When a damper extends, oil must flow back out of its reservoir almost freely; when it compresses, that path must shut. The valve seat is a flat aluminium floor with eight 4.5 mm holes centred 13.5 mm from the axis. Four slots in the same face, 5 mm wide, feed other ports. They run out to 18.5 mm from the axis and must stay open at their outer ends. An M5 screw with a 10 mm washer clamps the closing piece at the centre, in a 38 mm bore with over 2 mm of room to lift. Up to 0.4 litres a second return through it, and the gas has little pressure to spare. Shut, it holds up to 40 bar. It works in hot oil, and 400 are needed a year.

A thin disc that bends off its seat needs no spring or guide. I choose spring-steel strip 0.15 mm thick; at 0.3 mm it would be eight times stiffer. I expect it to open at about 0.4 bar, still to be tested.

At 33 mm across, it covers the holes with 0.75 mm to spare and leaves the last 2 mm of each slot open. The 5.2 mm bore centres it on the screw.

Shut, the disc spans 4.5 mm holes. With 40 bar on it, 0.75 × 4 × (2.25 / 0.15)² gives 675 MPa, which hardened strip bears. It is laser-cut from strip that is already hard, so it stays flat, and its edges and faces are polished because it is too thin to tumble.

The model, in OpenSCAD:

```openscad
// Check shim.

$fn = 96;

BASE_SCREW = 5;
BASE_SHIM_T = 0.15;
CHECK_SHIM_D = 33;

inside = BASE_SCREW + 0.2;

linear_extrude(height = BASE_SHIM_T)
    difference() {
        circle(d = CHECK_SHIM_D);
        circle(d = inside);
    }
```
